- Sits between a coil spring and the screw that preloads it, in the wheel suspension of an indoor robot.
- Spring: upright, 32 mm outside, 4 mm wire, flat closed end. It pushes up with 345 N as set and up to 420 N at full travel.
- Screw: M10, on the spring's axis, coming down from above. Its end presses on this part and turns on it when the preload is set.
- The spring's lower end tilts by up to 4.5 degrees each way as the wheel moves. The part must stay centred on both neighbours and must not cock over.
- Two in a robot, 600 a year.

What matters is where the screw pushes. If it pressed on top of a flat disc, above the spring's end, a tilting spring could tip the disc over. So I sink the contact point: a hole 10.5 mm wide and 10 mm deep puts the screw's end 6 mm below the face that the spring bears on. The cap then rights itself.

A 34 x 4 mm rim covers the 32 mm spring. Below it a spigot of 23.5 mm reaches 12 mm into the spring's 24 mm bore and centres it, with a 1 mm chamfer to lead it in. Under the hole 6 mm of steel remain, which 420 N shears with about 2 MPa.

The part is round throughout, so it is turned from bar, in free-cutting 11SMnPb30, and zinc plated. A 0.5 mm countersink guides the screw in.

The model, in build123d:

```python
"""Spring cap."""

from functools import cache
from build123d import *

SEAT_T = 4
CAP_D, SPIGOT_D, SPIGOT_H, CAP_HOLE, CAP_DEPTH = 34, 23.5, 12, 10.5, 10
LEAD_IN = 0.5


def turned(profile):
    """Half section through the z axis, from (radius, z) corners."""
    return Face(Wire.make_polygon([(r, 0, z) for r, z in profile]))


@cache
def make_spring_cap():
    """Its spigot centres the spring; the preload screw bears on the floor of its hole, below the spring's end, so it can't cock."""
    r, rim = SPIGOT_D / 2, CAP_D / 2
    with BuildPart() as cap:
        revolve(turned([(0, -SPIGOT_H), (r - 1, -SPIGOT_H), (r, 1 - SPIGOT_H), (r, 0), (rim, 0), (rim, SEAT_T), (0, SEAT_T)]), Axis.Z)
        with Locations((0, 0, SEAT_T)):
            CounterSinkHole(CAP_HOLE / 2, CAP_HOLE / 2 + LEAD_IN, depth=CAP_DEPTH, counter_sink_angle=90)
    return cap.part


result = make_spring_cap()
```
